Middle section of a three-part telescopic microphone pole: it slides in one tube and carries another. Datum is its tail end.

- Outside: runs in a 28 mm bore and is clamped by a ring of 26 mm bore. At full reach the ring grips 85 to 96.5 mm from the tail.
- Two half-shell guides cover the last 85 mm. Each has two round pegs, 8.08 mm across and 0.95 mm long, at 23 and 35 mm; the two shells' pegs face each other.
- Inside: a 22 mm tube whose 85 mm long guides are 23.7 mm across. Its tail moves from 0.5 to 787.5 mm, and the guides stop 2.5 mm beyond this tube's mouth. They leave two 2.4 mm gaps, at 90 degrees to the pegs, and must not turn over 2 degrees in all.
- A sleeve of 26.2 mm bore goes over the mouth.
- Loads: 30 N m at the ring, 2 N m of twist, 2 kN estimated snatch on the pegs.
- 220 g at most; 30,000 yearly.

Four holes near the tail are the weak point of this tube, so they are checked first. Bending falls from 30 N m at the clamp ring to nothing at the tail, and at 35 mm only about 40% is left. The hole edges are estimated at 100 MPa, still to be tested. The plain section, with a modulus of 473 mm³, sees 63 MPa.

The holes are 8.00 mm, so the pegs press in by 0.08 mm. A 1 mm wall is just thicker than the pegs are long, which keeps the bore clear for the inner guides. Those have 0.3 mm of play in the 24 mm bore.

Two ribs, 2 mm wide and 0.7 mm high, run in the guides' gaps and hold the turn to 1.9 degrees. They lie at 90 degrees to the holes, so drilling doesn't cut them.

The tube is extruded in 6063-T6 with its ribs, sawn to 787.5 + 85 − 2.5 = 870 mm, drilled in a jig and anodised. It weighs about 190 g.

The part in OpenSCAD (millimetres):

```openscad
// Middle tube.

$fn = 96;

BASE_D = 30;
STEP = 4;
WALL = 1;
MIDDLE_D = BASE_D - STEP;
MIDDLE_L = 870;
// two ribs along the bores of base and middle tube keep the next tube from turning
KEY_W = 2;
KEY_H = 0.7;
KEY_ROUND = 0.2;
PEG_HOLE = 8;
PEGS_AT = [23, 35];

bore_r = MIDDLE_D / 2 - WALL;

module ribs() {
    for (y = [bore_r, -bore_r])
        translate([0, y])
            offset(r = KEY_ROUND)
                square([KEY_W - 2 * KEY_ROUND, 2 * KEY_H - 2 * KEY_ROUND], center = true);
}

// for the shells' pegs
module peg_holes() {
    for (z = PEGS_AT)
        translate([0, 0, z])
            rotate([0, 90, 0])
                cylinder(h = 2 * MIDDLE_D, d = PEG_HOLE, center = true);
}

difference() {
    linear_extrude(MIDDLE_L) {
        difference() {
            circle(d = MIDDLE_D);
            circle(r = bore_r);
        }
        ribs();
    }
    peg_holes();
}
```
